Each end of a robot's battery tunnel, 132 mm wide and 167 mm high outside, needs a removable closure against dust and water jets. Measured from the middle of the lower edge of the tunnel's outside, the frame's flat land extends 16 mm beyond the tunnel at the sides and 8 mm above and below, with M4 threaded stops, 2 mm proud, 74 mm to each side at heights 12, 113 and 160. The closure also holds the battery tray by two M5 screws, 35 mm to each side at height 22, and an M5 spacer for an outer guard at height 108 on the centre line; that guard's feet bear on a plane 4 mm outside the frame. The 8.6 kg battery pushes sideways with 42 N on a 30° side slope, and 200 closures are needed a year.

The stops take up 2 mm and the guard's feet bear at 4 mm, so a flat 2 mm plate fills the space exactly. It is laser-cut from 5052-H32, tumbled to break its edges and powder-coated.

The plate covers the whole land at 164 × 183 mm, with 5 mm corners. A foam gasket 3 mm thick fits the 2 mm gap and is squeezed by a third. Because the screws pull the plate against stops, the squeeze doesn't depend on the fitter.

Six 4.5 mm holes take the M4 screws and two 5.5 mm holes the tray's. The 42 N from the battery is only 21 N a tray screw. The spacer gets a 6.4 mm hole for a pressed-in M5 nut, since the inside can't be reached when the door is shut. These three holes lie inside the gasket, so the tray's screws carry a sealing patch under their heads, and the spacer is set in sealant.

The longest stretch without a screw is 148 mm, along the top and bottom edges. That is the place to watch in the water test.

CAD program (CadQuery, mm):

```python
"""Battery door, drawn where it stands on the robot: x points out of the tunnel, z up.
The brief's datum, on the frame's outer face, is at (240, 0, 211)."""

import cadquery as cq

SIDES = (1, -1)
SHEET = 2
DOOR_GAP = 2
CLEARANCE = {2: 2.4, 2.5: 2.9, 3: 3.4, 4: 4.5, 5: 5.5, 6: 6.6, 8: 9}  # ISO 273, medium
CLINCH = {3: (4.2, 6.3, 1.5), 4: (5.4, 7.9, 2), 5: (6.4, 8.7, 2), 6: (8.7, 11, 4)}  # shank, body, height
TUNNEL_X, TUNNEL_Y, TUNNEL_LOW, TUNNEL_TOP = 240, 66, 211, 378
TUNNEL_Z = (TUNNEL_LOW + TUNNEL_TOP) / 2
FRAME_W, DOOR_X = 16, TUNNEL_X + DOOR_GAP
PLATE_LOW = 308

DOOR_SPOTS = [(s * (TUNNEL_Y + FRAME_W / 2), z) for z in (223, 324, 371) for s in SIDES]
TRAY_SCREWS = [(s * 35, TUNNEL_LOW + 22) for s in SIDES]
PLATE_POST = (0, PLATE_LOW + 11)

result = (
    cq.Workplane("YZ", origin=(DOOR_X, 0, TUNNEL_Z))
    .rect(2 * (TUNNEL_Y + FRAME_W), TUNNEL_TOP - TUNNEL_LOW + 16)
    .extrude(SHEET)
    .edges("|X")
    .fillet(5)
    .copyWorkplane(cq.Workplane("YZ", origin=(DOOR_X + SHEET, 0, 0)))
    .pushPoints(DOOR_SPOTS)
    .hole(CLEARANCE[4])
    .pushPoints(TRAY_SCREWS)
    .hole(CLEARANCE[5])
    .pushPoints([PLATE_POST])
    .hole(CLINCH[5][0])
)
```
